Two LC plugs must be held side by side and released with one thumb. Positions in mm behind the noses; heights above the fibres.

The plugs lie at 6.25 pitch. Each has a neck 3.5 square between 14.0 and 20.0, with a wider collar in front and a boot behind. Each latch lever is 2.3 wide, rises backward, and ends at 14.5, about 6.95 high. Pressing both ends down some 4 mm frees the plugs; each then resists with about 2 N.

Thumb force must stay under 30 N, and a harder push must do no harm. The lever ends must not snag other cords. Width at most 13.4. The clip goes on over finished cords, and should come off to swap the plugs over. V-0 plastic, melt under 300 °C, 1,000 operations, -20 to 70 °C. 400,000 a year.

A one-piece moulding in V-0 polyamide 6 can be both clamp and spring. The body has two bays, 3.55 mm square, giving 0.05 mm of play on the necks. They are open below between sloped lips that snap over the necks. A 1.4 mm gap between the bays lets the inner walls bend. The body is 11.1 mm wide.

The trigger rises from the rear edge and arches forward over both levers, covering their ends by 1.9 mm; its hooked lip lies in front of them. The spring part tapers from 0.58 to 0.42 mm to spread the bending, and widens to the root. Five low ribs give grip.

A stop, 3.2 mm wide, hangs between the levers, lands on the body and takes a hard push. Strain is near the dry yield, so the 1,000 operations need a test, and so does taking the clip off.

The mould parts between the bays, and a slide from the front forms them.

CAD program (CadQuery, mm):

```python
"""Duplex clip. The trigger, on a body that snaps over the rear bodies' waists."""

import math

import cadquery as cq

PLAY, SNUG = 0.1, 0.05  # where a piece snaps or slides into a moulding, and where the fit keeps the noses in line
PITCH = 6.25
FRAME_L = 12.1
PAD_Z = 6.25
COLLAR_END = 14.0
CLIP_END = 20.0
WAIST = 3.5
WAIST_R = 0.2
CLIP_WALL, CLIP_R = 0.65, 0.6
LIP_GAP, LIP_LEAD = 3.6, 32
BAY = WAIST + SNUG
CLIP_TOP = BAY / 2 + CLIP_WALL
TRIGGER_BACK = [(CLIP_END - PLAY, CLIP_TOP), (19.6, 4.9), (17.5, 6.8), (14.6, 7.5), (12.6, 7.0)]  # from root to lip
TRIGGER_T = [0.58, 0.54, 0.5, 0.46, 0.42, 0.42, 0.65, 0.7, 0.47, 0.5, 0.85]  # at even steps: a tapered spring, the stiff pad, the hooked lip
TRIGGER_W, TRIGGER_ROOT_W, FLARE_X, TRIGGER_FILLET, TRIGGER_LIP_R = 8.7, 9.8, 17.5, 0.5, 0.25
RIBS, RIB_FIRST, RIB_PITCH, RIB_R, RIB_H = 5, 1.0, 0.8, 0.25, 0.1
STOP_L, STOP_W, STOP_T = 3.1, 3.2, 0.6  # between the latches: it lands on the clip with them, and takes a hard thumb off the spring


def clip_bays():
    """The clip's room: two bays, open below between lips, and the gap that lets their inner walls bend."""
    room = (
        cq.Sketch()
        .push([(-PITCH / 2, 0), (PITCH / 2, 0)])
        .rect(BAY, BAY)
        .reset()
        .vertices()
        .fillet(WAIST_R)
        .reset()
        .push([(y, CLIP_WALL / 2 - CLIP_TOP) for y in (-PITCH / 2, PITCH / 2)])
        .trapezoid(LIP_GAP, CLIP_WALL, 90 - LIP_LEAD)
        .reset()
        .push([(0, -CLIP_WALL / 2)])
        .rect(PITCH - 2 * CLIP_TOP, BAY + CLIP_WALL)
        .reset()
        .clean()
    )
    return (
        cq.Workplane("YZ", origin=(COLLAR_END, 0, 0))
        .placeSketch(room)
        .extrude(CLIP_END - PLAY - COLLAR_END)
    )


start, end = COLLAR_END + PLAY, CLIP_END - PLAY
back = cq.Edge.makeSpline(
    [cq.Vector(*p) for p in TRIGGER_BACK], tangents=[cq.Vector(0, 1), cq.Vector(-3, -1)]
)
plan = [(FRAME_L, TRIGGER_W / 2), (FLARE_X, TRIGGER_W / 2), (CLIP_END, TRIGGER_ROOT_W / 2)]
ribs = [1 - (RIB_FIRST + k * RIB_PITCH) / back.Length() for k in range(RIBS)]


def below(place, depth, curve=back):
    along = curve.tangentAt(place)
    return curve.positionAt(place) + cq.Vector(-along.y, along.x) * depth


def rounding(curve, depth, corner, inward, near, far):
    """The arc between a curve and the line through a corner: the curve's parameter there, the arc, its end on the line."""
    radius = abs(depth)
    for _ in range(50):
        place = (near + far) / 2
        if (below(place, depth, curve) - corner).dot(inward) < radius:
            near = place
        else:
            far = place
    centre = below(place, depth, curve)
    on_curve, on_line = curve.positionAt(place), centre - inward * radius
    middle = centre + (on_curve + on_line - centre * 2).normalized() * radius
    return curve.paramAt(place), cq.Edge.makeThreePointArc(on_curve, middle, on_line), on_line


under = [below(k / (len(TRIGGER_T) - 1), t) for k, t in enumerate(TRIGGER_T)]
belly = cq.Edge.makeSpline(under)

lip, lip_inward = back.endPoint(), back.tangentAt(1) * -1
back_end, top_arc, lip_top = rounding(back, TRIGGER_LIP_R, lip, lip_inward, 1, 0.9)
belly_end, hook_arc, lip_bottom = rounding(belly, -TRIGGER_LIP_R, lip, lip_inward, 1, 0.9)
belly_start, root_arc, root_foot = rounding(belly, TRIGGER_FILLET, under[0], cq.Vector(0, 1), 0, 0.2)

root = cq.Wire.makePolygon(
    [
        root_foot,
        cq.Vector(start, CLIP_TOP),
        cq.Vector(start, BAY / 2),
        cq.Vector(end, BAY / 2),
        back.startPoint(),
    ]
)
outline = cq.Wire.assembleEdges(
    [
        back.trim(back.paramAt(0), back_end),
        top_arc,
        cq.Edge.makeLine(lip_top, lip_bottom),
        hook_arc,
        belly.trim(belly_start, belly_end),
        root_arc,
        *root.Edges(),
    ]
)
trigger = (
    cq.Sketch()
    .face(outline)
    .push([below(place, RIB_R - RIB_H) for place in ribs])
    .circle(RIB_R)
    .reset()
    .clean()
)
flare = (
    cq.Workplane("XY")
    .polyline([(x, -y) for x, y in plan] + plan[::-1])
    .close()
    .extrude(2 * PAD_Z)
)

stop_at = below(ribs[-1], (STOP_L + RIB_H) / 2)
stop_along = back.tangentAt(ribs[-1])
stop = (
    cq.Workplane("XZ", origin=(0, STOP_W / 2, 0))
    .center(stop_at.x, stop_at.y)
    .slot2D(STOP_L - RIB_H, STOP_T, math.degrees(math.atan2(stop_along.y, stop_along.x)) + 90)
    .extrude(STOP_W)
)

body = (
    cq.Workplane("YZ", origin=(start, 0, 0))
    .rect(PITCH + 2 * CLIP_TOP, 2 * CLIP_TOP)
    .extrude(end - start)
    .edges("|X")
    .fillet(CLIP_R)
)

clip = (
    cq.Workplane("XZ")
    .placeSketch(trigger)
    .extrude(TRIGGER_ROOT_W / 2)
    .mirror("XZ", union=True)
    .intersect(flare)
    .union(stop)
    .union(body)
    .cut(clip_bays())
)

result = clip
```
